- Job: one of two coaxial pivots on which an actuator's housing swings in its foot.
- Datum: the housing's side face, outward positive.
- Housing: a 13 mm counterbore 2 mm deep, then an M10 × 1 thread to 15.5 mm deep. The drilled hole ends at 17 mm, close to a bearing.
- Foot: a bush with a 13 mm bore lies from 0.2 to 6.5 mm. Outside it is a 20 mm recess with its floor at 6.6 mm; the foot's outer face is at 10.3 mm, and nothing may stand beyond it.
- The pivot goes in from outside and must leave the foot free to turn.
- Load across the pivot: 900 N, reversing at each correction; 1,415 N on a jam.
- Motion: a few degrees, in a dry, dusty hall.
- 1,200 a year.

The pivot has to carry a reversing side load without working loose, and it must not clamp the foot. I turn it from C45 as a shoulder screw.

The 12.96 mm journal runs from 2 mm inside the housing to 7 mm outside. Its sunk end fits the counterbore, so the thread bears no shear. The shoulder seats on the counterbore's floor, which leaves the head 0.4 mm clear of the recess. Medium threadlocker on the M10 × 1 thread keeps the screw from working loose.

An 8.6 mm relief lets the thread finish before the shoulder. If the counterbore gave no support, a jam would bend this neck, where the thread begins, to 1,415 × 7.2 / (π × 8.6³ / 32) = 163 MPa, which C45 bears.

The head is 15 mm across and ends at 10 mm, inside the foot's face. Its 6 mm hexagon socket is broached 4 mm deep, with a drilled hole going 1.5 mm further for the chips.

CAD program (build123d, mm):

```python
"""Pivot screw. Its shoulder is sunk into the housing, so that the thread bears no shear."""

from build123d import *

LEAD_IN = 0.5
SLIP = 0.04
PIVOT_THREAD = (10, 1)
PIVOT_SUNK = 2
PIVOT_TIP = 14
PIVOT_HEAD = (15, 3)
PIVOT_D, PIVOT_L = 13, 7  # an oil-filled bush bears 12 MPa at the rated thrust and 18 at the peak
PIVOT_KEY, PIVOT_SOCKET, PIVOT_CHIP_ROOM = 6, 4, 5.5


def disc(d, z0, z1, mode=Mode.ADD):
    """A round feature along Z on the piece being built."""
    with Locations((0, 0, (z0 + z1) / 2)):
        Cylinder(d / 2, abs(z1 - z0), mode=mode)


def bore(d, z0, z1):
    disc(d, z0, z1, Mode.SUBTRACT)


def rims(piece, *places):
    """The round edges about Z at each (diameter, z)."""
    return [e for e in piece.edges().filter_by(GeomType.CIRCLE) for d, z in places
            if abs(2 * e.radius - d) < 1e-3 and (e.arc_center - Vector(0, 0, z)).length < 1e-3]


def relief(thread):
    """Diameter and width of the groove that ends an outside thread."""
    return thread[0] - 1.4 * thread[1], 2 * thread[1]


(neck, width), top = relief(PIVOT_THREAD), PIVOT_L + PIVOT_HEAD[1]
with BuildPart() as p:
    disc(PIVOT_HEAD[0], PIVOT_L, top)
    disc(PIVOT_D - SLIP, -PIVOT_SUNK, PIVOT_L)
    disc(neck, -PIVOT_TIP, 0)
    disc(PIVOT_THREAD[0], -PIVOT_TIP, -PIVOT_SUNK - width)
    chamfer(rims(p, (PIVOT_THREAD[0], -PIVOT_TIP), (PIVOT_HEAD[0], top)), LEAD_IN)
    with BuildSketch(Plane.XY.offset(top)):
        RegularPolygon(PIVOT_KEY / 2, 6, major_radius=False)
    extrude(amount=-PIVOT_SOCKET, mode=Mode.SUBTRACT)
    bore(PIVOT_KEY + 0.1, top - PIVOT_CHIP_ROOM, top)

result = p.part
```
